Gear that turns the potentiometer of a servo. Heights are from the shoulder on the potentiometer's shaft.

- Shaft above the shoulder: 3.0 mm brass with two flats 2.2 mm apart, 2.6 mm long. The gear is pushed on by hand press and must have no play on it.
- Driver: 10-tooth acetal pinion, module 0.3, 20°, shift +0.35, height 1.2 to 3.2, axis 7.5 mm away. Ratio 4:1.
- The driver's pin stands in a 3 mm boss that rises to 1.15.
- Other gears pass overhead at 3.2. A plate lies 0.2 mm below the shoulder.
- It swings ±90°; torque is negligible.
- 30,000 a year.

Play on the shaft would show as an error of position, so the grip matters more than strength. The bore is shaped to the shaft and eased by 0.1 mm overall, except for six narrow ribs: two on each flat and one on each round side. Each rib stands 0.05 mm into the shaft's outline and gives way as the gear goes on. The fit is then tight without close mould tolerances, and the force on the potentiometer stays low. Acetal can yield like this without cracking.

Forty teeth give 4:1, and a wheel 12.4 mm across. That reaches over the driver's boss, so the wheel sits on a 5 mm hub and starts at 1.5, which clears the boss by 0.35 mm. It is 1.3 mm wide and ends at 2.8, 0.4 mm under the gears overhead. The hub rests on the shaft's shoulder and sets the height.

The model, in CadQuery:

```python
"""Potentiometer gear. Acetal: pressed over the two flats of the potentiometer's shaft, down to its shoulder"""

from math import acos, cos, hypot, radians, sin, tan, pi
import cadquery as cq

SMALL_LEAD_IN = 0.2
SLIP = 0.1
CRUSH, CRUSH_RIB_W = 0.1, 0.25  # narrow ribs that give: their grip on the shaft, over both sides, and their width
MODULE, ANGLE, SHIFT, THINNING, ROOM = 0.3, 20, 0.35, 0.05, 0.25
WHEEL = 40  # 4:1 after a stage of 3:1, so six turns of the servo's output shaft sweep 180 degrees
TIP_TRIM = 0.08  # modules off each pinion's tip
POT_ANGLE = 138


def polar(r, degrees):
    return r * cos(radians(degrees)), r * sin(radians(degrees))


POT_GEAR_Z, POT_HUB_D, POT_RIBS_Y = (14.8, 16.3, 17.6), 5, 1.2  # hub, then wheel
POT_SHAFT_D = 3
POT_FLATS = 2.2


def teeth(toward, z):
    """The outline of the wheel at height z: it turns a gap toward its mate."""
    m, count, shift = MODULE, WHEEL, -SHIFT
    alpha, pitch, step = radians(ANGLE), m * count / 2, 360 / count
    depth = 1 - TIP_TRIM - shift  # how far the mate's tips reach under the pitch circle, in modules
    base, tip, root = pitch * cos(alpha), m * (count / 2 + 1 + shift), pitch - m * (depth + ROOM)
    foot = hypot(base, max(pitch * sin(alpha) - m * depth / sin(alpha), 0))  # the involute ends here, and a full round joins the flanks
    middle_r = foot + 0.4 * (tip - foot)
    thickness = m * (pi / 2 + 2 * shift * tan(alpha) - THINNING)

    def point(r, middle, side):
        roll = acos(min(base / r, 1))
        half = thickness / (2 * pitch) + tan(alpha) - alpha - tan(roll) + roll
        return polar(r, middle + side * half * 180 / pi)

    outline = cq.Workplane("XY", origin=(0, 0, z)).moveTo(*point(foot, toward + step / 2, -1))
    for k in range(count):
        a = toward + step * (k + 0.5)
        outline = (
            outline.threePointArc(point(middle_r, a, -1), point(tip, a, -1))
            .threePointArc(polar(tip, a), point(tip, a, 1))
            .threePointArc(point(middle_r, a, 1), point(foot, a, 1))
            .threePointArc(polar(root, a + step / 2), point(foot, a + step, -1))
        )
    return outline.close()


def double_d(diameter, flats, height):
    """A round bar with two flats, facing along X."""
    return (
        cq.Workplane("XY")
        .circle(diameter / 2)
        .extrude(height)
        .intersect(cq.Workplane("XY").rect(flats, POT_HUB_D).extrude(height))
    )


step, top = (z - POT_GEAR_Z[0] for z in POT_GEAR_Z[1:])

# The hub narrows by 1 degree away from the wheel
hub_r = POT_HUB_D / 2
hub = (
    cq.Workplane("XZ")
    .polyline([(0, 0), (hub_r - step * tan(radians(1)), 0), (hub_r, step), (0, step)])
    .close()
    .revolve(360, (0, 0, 0), (0, 1, 0))
)

gear = (
    teeth(POT_ANGLE + 180, step)
    .extrude(top - step)
    .union(hub)
    .cut(double_d(POT_SHAFT_D - CRUSH, POT_FLATS - CRUSH, top))
)
gear = gear.edges(
    cq.selectors.BoxSelector((-2, -2, -0.1), (2, 2, 0.1), boundingbox=True)
).chamfer(SMALL_LEAD_IN)

# The bore is eased but for two crush ribs on each flat and one on each round
flat_ribs = (
    cq.Workplane("XY")
    .rarray(POT_FLATS, POT_RIBS_Y, 2, 2)
    .rect(4 * CRUSH, CRUSH_RIB_W)
    .extrude(top)
)
round_ribs = (
    cq.Workplane("XY")
    .pushPoints([(0, -POT_SHAFT_D / 2), (0, POT_SHAFT_D / 2)])
    .rect(CRUSH_RIB_W, 4 * CRUSH)
    .extrude(top)
)
eased = double_d(POT_SHAFT_D + SLIP, POT_FLATS + SLIP, top).cut(flat_ribs).cut(round_ribs)

result = gear.cut(eased)
```
